This case holds the gears between a motor and a floor robot's brush roller; 50,000 a year. Datum: the roller's axis at the motor's side of the case, x toward the motor, z into the case, mm.

Axes along x: output 0, idler 18.9, cluster gear 33.6, motor 48.6. Tip radii: 9.3, 11.0 and 12.4. Output gear and idler run from z 7 to 11.5, the cluster's large wheel from z 3.5 to 6.5. Idler and cluster turn on fixed 2 mm pins, 12 long, whose other ends sit in a lid that starts at z 11.9. The output gear has a 10 mm nylon journal, which turns at 1,100 rpm in the case. The motor has a 6 mm collar and two M2 threads 8.5 either side of its shaft. Two posts on the roller's housing end at z 9.9, at (2, 15.4) and (-15.2, 2), for 2.6 screws. Peak output torque is 0.1 N m. Expect hair and fine dust.

The journal settles the material. Nylon runs well on acetal, and at 10 mm and 1,100 rpm it slides at only 0.58 m/s, so a plain 10.2 mm hole in an acetal case is bearing enough.

The case is a closed tray, injection moulded, with a 2 mm floor and 1.6 mm walls that follow the gears from the small output end to the larger motor end. It leaves few gaps for hair.

At peak torque each of the idler's two meshes carries 0.1 / 0.0084 = 12 N, so its pin takes up to 24 N, 2.35 mm beyond a seat 6 mm deep. Even if the lid carried nothing, the seat's edge would see 24 / (2 x 6) x (1 + 6 x 5.35 / 6) = 13 MPa, which acetal bears. The pins are pressed into 1.98 mm holes, in bosses that also set the gears' heights.

A 6.2 mm hole centres the motor. Two thin lugs lie on the housing's posts, so the same screws clamp lid and case. A third, deeper lug beyond the motor takes a screw of the lid's own.

The part in OpenSCAD (millimetres):

```openscad
// Roller gear case.

$fn = 96;
eps = 0.01;

PILOT = 2.1;
CLEAR = 2.9;
BOSS_D = 6;
PINION = [0.5, 12, 0.3];
WHEEL_48 = [0.5, 48, -0.3];
PINION_7 = [0.7, 12, 0.3];
IDLER = [0.7, 30, -0.3];
WHEEL_24 = [0.7, 24, 0.3];
PIN_SEAT = 1.98;
FINE_STEP = PINION[0] * (PINION[1] + WHEEL_48[1]) / 2;
CASE_T = 2;
CASE_WALL = 1.6;
LAYER_B = [5.5, 8.5];
LAYER_C = [8.9, 13.4];
MOTOR_HOLES = 8.5;
HEAD_DEPTH = 11.9;
HEAD_EARS = [[2, 15.4], [-15.2, 2]];
IDLER_X = IDLER[0] * (IDLER[1] + WHEEL_24[1]) / 2;
HEAD_GEAR_X = IDLER_X + IDLER[0] * (IDLER[1] + PINION_7[1]) / 2;
HEAD_MOTOR_X = HEAD_GEAR_X + FINE_STEP;
HEAD_ENDS = [[0, 0, 11.8], [HEAD_MOTOR_X, 0, 16.3]];
HEAD_OWN_EAR = [HEAD_MOTOR_X + 19, 0];
HEAD_LAYER = [7, 11.5];
HEAD_GEAR_Z = HEAD_LAYER[1] - (LAYER_C[1] + 0.1 - LAYER_B[0]);

// A disc of radius r at z0, extruded to z1, its side leaning in by the draft.
module drafted(r, z0, z1, draft = 1) {
    end = r - abs(z1 - z0) * tan(draft);
    translate([0, 0, min(z0, z1)])
        cylinder(h = abs(z1 - z0), r1 = z1 > z0 ? r : end, r2 = z1 > z0 ? end : r);
}

// Two circles (x, y, r) and the tangents that join them.
module link(a, b, z0, z1, grow = 0) {
    hull()
        for (c = [a, b])
            translate([c[0], c[1], 0]) drafted(c[2] + grow, z0, z1);
}

module posts(spots, d, z0, z1, draft = 1) {
    for (spot = spots)
        translate(spot) drafted(d / 2, z0, z1, draft);
}

module holes(spots, d, z0, z1) {
    posts(spots, d, z0 - eps, z1 + eps, 0);
}

// The room of holes with a lead-in at the mouth z0, down to z1: tapered for thread-forming screws, straight for pins.
module pilots(spots, z0, z1, d = PILOT) {
    taper = d == PILOT ? 0.01 * (z0 - z1) : 0;
    for (spot = spots)
        translate(spot)
            rotate_extrude()
                polygon([
                    [0, z1],
                    [d / 2 - taper, z1],
                    [d / 2, z0 - 0.4],
                    [d / 2 + 0.3, z0],
                    [d / 2 + 0.3, z0 + eps],
                    [0, z0 + eps]
                ]);
}

function motor_screws(x) = [[x, MOTOR_HOLES], [x, -MOTOR_HOLES]];

// Lug round a screw, which reaches into the wall of a case with these ends.
module ear(spot, ends, z0, z1) {
    foot = [min(max(spot[0], ends[0][0]), ends[1][0]), 0];
    root = spot + (foot - spot) / norm(foot - spot) * 4;
    link([spot[0], spot[1], BOSS_D / 2], [root[0], root[1], BOSS_D / 2 + 0.4], z0, z1);
}

// Hollows a gear case: the motor's seat at its far end, and a seat for each pin (x, top of its boss).
module gear_tray(ends, depth, pins) {
    difference() {
        union() {
            difference() {
                children();
                link(ends[0], ends[1], depth + eps, CASE_T, -CASE_WALL);
            }
            for (pin = pins)
                posts([[pin[0], 0]], 4.3, CASE_T - eps, pin[1]);
        }
        holes([[ends[1][0], ends[1][1]]], 6.2, 0, CASE_T);
        holes(motor_screws(ends[1][0]), 2.3, 0, CASE_T);
        for (pin = pins)
            pilots([[pin[0], 0]], pin[1], 0.9, PIN_SEAT);
    }
}

module case() {
    difference() {
        gear_tray(HEAD_ENDS, HEAD_DEPTH,
                  [[HEAD_GEAR_X, HEAD_GEAR_Z - 0.1], [IDLER_X, HEAD_LAYER[0] - 0.1]])
            union() {
                link(HEAD_ENDS[0], HEAD_ENDS[1], HEAD_DEPTH, 0);
                for (spot = HEAD_EARS)
                    ear(spot, HEAD_ENDS, HEAD_DEPTH, HEAD_DEPTH - 2);
                ear(HEAD_OWN_EAR, HEAD_ENDS, HEAD_DEPTH, HEAD_DEPTH - 8.5);
            }
        holes([[0, 0]], 10.2, 0, CASE_T);
        holes(HEAD_EARS, CLEAR, HEAD_DEPTH - 2, HEAD_DEPTH);
        pilots([HEAD_OWN_EAR], HEAD_DEPTH, HEAD_DEPTH - 7);
    }
}

case();
```
